We need 48,000 a year of a fastener that draws a cylinder's end cap on to its barrel. It sits in a round counterbore, 9.2 mm across and 14 deep, and may not stand above the cap's face.

Taking the counterbore's floor as datum, the end of an M6 tie rod comes up 8 mm through a 6.2 mm hole. The fitter can only reach the fastener from above, with a hand key. Four of them share 724 N at the highest air pressure, so each bears 181 N on top of its tightening. The cap is aluminium 6061-T6, so mind the pressure on the floor. The place is indoors, with oil mist.

No spanner fits round anything in a 9.2 mm hole, so the drive has to be inside. The nut is a plain cylinder, 9 mm across and 14 long, flush with the cap, with a 6 mm hexagon socket in its top.

The socket is 4 deep. That leaves 10 mm of M6 thread below it, and the tie rod uses 8, so the key never meets the rod. About 1 mm of wall is left at the socket's corners.

Cold heading in C10C forms the body and the socket together with almost no waste, which suits 48,000 a year; only the thread is cut. Both ends have a 0.3 mm chamfer. The ring left on the floor is 25 mm², so the air load adds only 7 MPa to the aluminium. Tightening presses far harder, so the nut is drawn to 3 N m and no more: at a friction factor of 0.2 that pulls 3 / (0.2 × 0.006) = 2500 N, or 100 MPa on the ring. The 107 MPa together are under half of the alloy's yield, about 240 MPa. Zinc plating keeps off rust.

The part in build123d (millimetres):

```python
"""Sleeve nut."""

from types import SimpleNamespace as Sizes
from build123d import *

SC32 = Sizes(square=45, length=28, corner=2, spigot=8, boss_d=28, boss=13, collar_d=0, collar=0, pitch=33, port_y=-3.7, chamber=26,
             tie=6, tie_pitch=1, tie_d=5.4, tie_hole=6.2, tie_in=8, tie_thread=11, cushion=True)
SLEEVE_NUT = Sizes(d=9, length=14, seat=9.2, socket=6, socket_depth=4)
SPACER_BREAK = 0.3
LOW = (Align.CENTER, Align.CENTER, Align.MIN)

with BuildPart() as nut:
    Cylinder(SLEEVE_NUT.d / 2, SLEEVE_NUT.length, align=LOW)
    chamfer(nut.edges().filter_by(GeomType.CIRCLE), SPACER_BREAK)
    Cylinder(SC32.tie / 2, SLEEVE_NUT.length, align=LOW, mode=Mode.SUBTRACT)
    with BuildSketch(Plane.XY.offset(SLEEVE_NUT.length)):
        RegularPolygon(SLEEVE_NUT.socket / 2 + 0.05, 6, major_radius=False)
    extrude(amount=-SLEEVE_NUT.socket_depth, mode=Mode.SUBTRACT)

result = nut.part
```
